- Twelve leads, each 0.8 mm thick, rise through a toy robot's hollow neck into its turning head. This part grips them, so that the twist does not reach their solder joints.
- The leads arrive finished, with plugs on one end and boards, motors or other devices on the other. None can be threaded through a small hole.
- It sits in the top of the neck tube, which turns with the head. Datum: the seat, z = 0, on the tube's axis.
- The bore is 19.8 mm at the seat and 19.95 mm at the tube's top, z = 5.6. Below the seat it narrows to 16.1 mm over 2.5 mm.
- A 2 mm steel pin crosses the bore on its diameter at z = -6.9. The leads should pass it on one side.
- Motion: 30° each way, thousands of times. Indoors.
- Fitted by hand, without tools.
- 100,000 a year.

Because the leads have their plugs on, the part needs a side opening. A slot 0.6 mm wide runs in from the rim, and the part is bent open and slid over the leads before it is pressed home.

Pressing it in helps the grip, but can't make it alone. The rubber is 20.4 mm across and the bore 19.8 mm, so its circumference loses π x 0.6 = 1.9 mm. A slot 1.5 mm wide, which slips over the leads freely, has only 0.7 mm to close before it holds 0.8 mm wires. But the 1.9 mm is lost at the rim, and such a slot hardly closes at its blind end, 14.6 mm further in, where the leads lie. Even if its mouth shuts fully, by 1.5 mm, and the rest closes in proportion, it has closed by 0.7 mm only from 14.6 x 0.7 / 1.5 = 6.8 mm off the blind end. About eight of the twelve leads would stay loose, and the part would fail at its main task. So the slot is only 0.6 mm wide, with a corner radius of 0.25 mm to suit. It is bent open to go over the leads, and is 0.2 mm too narrow for them along its whole length. The grip at the blind end is still to be tested.

The slot lies parallel to the steel pin and 3.5 mm off the axis. All twelve leads, 9.6 mm in a row, then rise past one side of the pin.

The shape is a cup 4 mm high with a 2 mm floor. The tall rim keeps it square in the bore, and the thin floor bends easily over the leads. A rounded lower edge leads it in. Natural rubber, compression moulded, suits this soft, simple shape.

CAD program (FreeCAD, mm):

```python
"""Neck grommet. Its slot, narrower than a lead, is bent open to go over the finished leads, and is meant to grip them once it is pressed into the neck tube. The seat, z = 0 in the brief, is at z = 184.4 here."""

import math
import FreeCAD as App
import Part
from FreeCAD import Vector

GROMMET_Z, GROMMET_SLOT, GROMMET_Y = (184.4, 188.4), 0.6, 3.5  # the slot is 0.2 narrower than a lead


def turned_to_slot(shape, r):
    """Turn a round body about z so that its seam, at radius r, lies in the slot and is cut away."""
    return shape.rotated(Vector(0, 0, 0), Vector(0, 0, 1), math.degrees(math.asin(GROMMET_Y / r)))


low, top = GROMMET_Z

grommet = Part.makeCylinder(10.2, top - low, Vector(0, 0, low))
grommet = grommet.makeFillet(0.8, [e for e in grommet.Edges if e.BoundBox.ZMax < low + 0.1])
grommet = turned_to_slot(grommet, 9.8)

pocket = Part.makeCylinder(8, top - low, Vector(0, 0, low + 2))
grommet = grommet.cut(turned_to_slot(pocket, 8))

slot = Part.makeBox(17, GROMMET_SLOT, top - low + 2, Vector(-5, GROMMET_Y - GROMMET_SLOT / 2, low - 1))
slot = slot.makeFillet(0.25, [e for e in slot.Edges if e.BoundBox.ZLength > top - low])
grommet = grommet.cut(slot).removeSplitter()

result = grommet
Part.show(result)
```
